A 2 m catamaran test model has a raised foredeck over its two bows. This cross member stands 720 mm aft of the stem, carries the deck and ties the bows together.

Heights are from the keel, widths from the boat's centre plane.
- The bows' inner sides stand at ±110 mm; their flat tops are at 340 mm.
- Between them the tunnel arch has its upper face at 300 mm.
- The foredeck's underside is at 397 mm.
- The bulwarks' inner faces are at ±357 mm.
- All these neighbours are wood and can be glued.
- Load: a 100 N hand on the deck anywhere, plus the bows trying to move against each other.
- Dry, closed space, but damp is possible.
- Two a year.

The member has to rest on both bows, reach down to the arch and hold the deck, all in one plane. A single flat plate does that, so I laser-cut it from 4 mm plywood, with no tooling for two a year.

It is 714 mm wide and 57 mm deep over the bows. Between them it drops to the arch, which makes it 97 mm deep where it spans the gap. That middle part fits between the bows with 0.1 mm a side for glue, so it also sets their spacing. Its shoulders sit on the bows' tops.

A 100 N hand at mid-span gives 100 x 220 / 4 = 5,500 N mm, under 1 MPa in that section. Strength therefore doesn't set the thickness; 4 mm gives the deck and arch an edge wide enough to glue to. I leave the web solid.

The model, in FreeCAD:

```python
"""Bow beam fourth."""

import math
import FreeCAD as App
import Part
from FreeCAD import Vector

LENGTH = 2000
HULL_Y = 235  # centre plane of each hull
HALF = 125  # half breadth of a hull at the knuckle
CHINE_HALF = 110
CHINE_Z, KNUCKLE_Z, SHEER_Z = 104, 256, 297  # at the transom
RISE = 1 / 30  # all three climb toward the bow at this slope
CHINE_LIFT, SHEER_LIFT = 32, 14  # and by this much more at the stem
JOINT_X = 900  # routed bows ahead of it, planks on frames behind it
SHOULDER_X, PLAN_R = 690, 2750  # the deck edge turns in from here, on this radius
STEM_HALF = 3.5
PLANK = 3
GLUE = 0.1  # play of a glued fit
FRAME_PITCH = 180
FRAME_T = 4
BOW_FRAME_X = [k * FRAME_PITCH for k in range(5)]
FOREDECK_Z = 400
TUNNEL_Z = 279
TUNNEL_BOW_Z = 352
ARCH_T = 6


def outline(points):
    """A face inside the given corners."""
    corners = [Vector(u, v, 0) for u, v in points]
    return Part.Face(Part.makePolygon(corners + corners[:1]))


def both_ways(points):
    """The corners of a whole outline, from those of its half."""
    return [*points, *[(-u, v) for u, v in reversed(points) if u]]


def plate(face, thickness):
    return face.extrude(Vector(0, 0, thickness))


def bow(x):
    """0 at the joint and behind it, 1 at the stem."""
    return max(JOINT_X - x, 0) / JOINT_X


def chine_z(x):
    return CHINE_Z + (LENGTH - x) * RISE + CHINE_LIFT * bow(x) ** 2


def knuckle_z(x):
    return KNUCKLE_Z + (LENGTH - x) * RISE + SHEER_LIFT * bow(x) ** 2


def sheer_z(x):
    return knuckle_z(x) + SHEER_Z - KNUCKLE_Z


def deck_half(x, inset=0):
    """Half breadth of one hull at the knuckle and above it."""
    return HALF - PLAN_R + math.sqrt((PLAN_R - inset) ** 2 - max(SHOULDER_X - x, 0) ** 2)


def chine_half(x):
    return CHINE_HALF - (CHINE_HALF - STEM_HALF) * bow(x) ** 2.2


def side_half(x, z):
    """Half breadth of one hull above the chine."""
    share = min((z - chine_z(x)) / (knuckle_z(x) - chine_z(x)), 1)
    return chine_half(x) + (deck_half(x) - chine_half(x)) * share


def tunnel_half(x, z):
    return HULL_Y - side_half(x, z)


ARCH_SLOPE = (TUNNEL_BOW_Z - TUNNEL_Z) / JOINT_X


def arch_z(x):
    """Underside of the tunnel between the bows."""
    return TUNNEL_BOW_Z - ARCH_SLOPE * x


x = BOW_FRAME_X[4]

floor, shelf, side = arch_z(x) + ARCH_T, sheer_z(x), HULL_Y + deck_half(x, PLANK)
web = tunnel_half(x + FRAME_T, shelf) - GLUE

result = plate(outline(both_ways([(web, floor), (web, shelf), (side, shelf), (side, FOREDECK_Z - PLANK)])), FRAME_T)
Part.show(result)
```
